Design the gear that takes the drive off a small servo motor. The plain motor shaft is 1.5 mm across and ends 1.15 mm above the underside of the wheel it drives, which is our z = 0. That aluminium wheel has 46 teeth of module 0.3, 20° pressure angle and −0.4 profile shift; it is 1 mm thick and its axis is 8.25 mm away. Stall torque is 12 mN m, and free speed 18,600 rpm in grease. A fixed hood leaves a room 4.08 mm across at its narrow end, with a roof at z 1.35; the motor's face boss ends at z −2.15. 30,000 pieces a year are required.

At module 0.3, a centre distance of 8.25 mm calls for 55 teeth in all, so this pinion has nine. So few would be undercut, and a +0.4 shift moves them outward to match the wheel. The tip circle is 3.48 mm, which leaves 0.3 mm a side in the hood.

I turn it from C360 brass and hob the teeth. Brass cuts cleanly at this size and stretches without cracking. The 1.48 mm bore opens by 0.02 mm on the shaft, about 1.4%, so the metal yields and stays tight. Only 0.355 mm stands between bore and tooth root. The torque needs 12/0.75 = 16 N at the shaft's surface, or about 18 MPa of grip at a friction of 0.1.

A length of 2.1 mm covers the 1 mm wheel with room at both ends and gives the press fit its hold. Chamfers of 0.1 mm guide the shaft in.

CAD program (build123d, mm):

```python
"""Motor pinion. Its lower end is z = 0 here, which is z -0.95 in the brief; its upper end is flush with the shaft's."""

import math
from build123d import *

STAGES = {1: (0.3, 9, 46), 2: (0.3, 11, 49), 3: (0.4, 10, 35), 4: (0.5, 10, 33)}
PRESSURE_ANGLE, SHIFT = 20, 0.4  # pinions are shifted out, wheels in
BACKLASH = {0.3: 0.025, 0.4: 0.015, 0.5: 0.02}  # a gear's share, by module, as hobbed
TOPPING = 0.1  # modules taken off the pinions' tips, which keeps their land
EDGE = 0.1  # chamfer of the small turned pieces
MOTOR_PINION_L = 2.1
MOTOR_PINION_BORE = 1.48
Z_AXIS = (0, 0, 1)


def polar(r, degrees):
    return (r * math.cos(math.radians(degrees)), r * math.sin(math.radians(degrees)))


def half_section(points):
    """A closed (r, z) outline to revolve about z."""
    with BuildSketch(Plane.XZ) as section:
        with BuildLine():
            Polyline(points, close=True)
        make_face()
    return section.sketch


def pinion_of(stage):
    return STAGES[stage][0], STAGES[stage][1], SHIFT


def tip_d(m, teeth, shift):
    return m * (teeth + 2 + 2 * shift - (2 * TOPPING if shift > 0 else 0))


def root_d(m, teeth, shift):
    return m * (teeth - 2.5 + 2 * shift)


def flank_start(m, teeth, shift):
    """Radius at which the involute leaves the rounded root."""
    return max(m * teeth / 2 * math.cos(math.radians(PRESSURE_ANGLE)), root_d(m, teeth, shift) / 2 + 0.15 * m)


def half_tooth(m, teeth, shift, r):
    """Half the angle that an involute tooth takes up at radius r."""
    alpha = math.radians(PRESSURE_ANGLE)
    here = math.acos(min(1, m * teeth / 2 * math.cos(alpha) / r))
    thick = m * (math.pi / 2 + 2 * shift * math.tan(alpha)) - BACKLASH[m]
    return math.degrees(thick / (m * teeth) + math.tan(alpha) - alpha - math.tan(here) + here)


def toothed(m, teeth, shift):
    """Section of a spur gear with a tooth on +x; the tips stand a little proud, since the blank gives them their size."""
    r0, r1, pitch = flank_start(m, teeth, shift), tip_d(m, teeth, shift) / 2 + 0.05 * m, 360 / teeth
    flank = [(r, half_tooth(m, teeth, shift, r)) for r in (r0 + (r1 - r0) * f for f in (0, 0.1, 0.3, 0.6, 1))]
    rise, fall = [polar(r, -a) for r, a in flank], [polar(r, a) for r, a in flank]
    with BuildLine() as tooth:
        Spline(rise)
        Line(rise[-1], fall[-1])
        Spline(fall)
        ThreePointArc(fall[0], polar(root_d(m, teeth, shift) / 2, pitch / 2), polar(r0, pitch - flank[0][1]))
    with BuildSketch() as section:
        make_face([edge.rotate(Axis.Z, k * pitch) for k in range(teeth) for edge in tooth.edges()])
    return section.sketch


def bored(outline, bore, chamfer=EDGE):
    """Closes an outline round a through bore with chamfered mouths."""
    r, low, high = bore / 2, outline[0][1], outline[-1][1]
    return [*outline, (r + chamfer, high), (r, high - chamfer), (r, low + chamfer), (r + chamfer, low)]


def motor_pinion_outline():
    r = tip_d(*pinion_of(1)) / 2
    return [(r - EDGE, 0), (r, EDGE), (r, MOTOR_PINION_L - EDGE), (r - EDGE, MOTOR_PINION_L)]


with BuildPart() as pinion:
    revolve(half_section(bored(motor_pinion_outline(), MOTOR_PINION_BORE)), Axis.Z)
    extrude(toothed(*pinion_of(1)), MOTOR_PINION_L, dir=Z_AXIS, mode=Mode.INTERSECT)

result = pinion.part
```
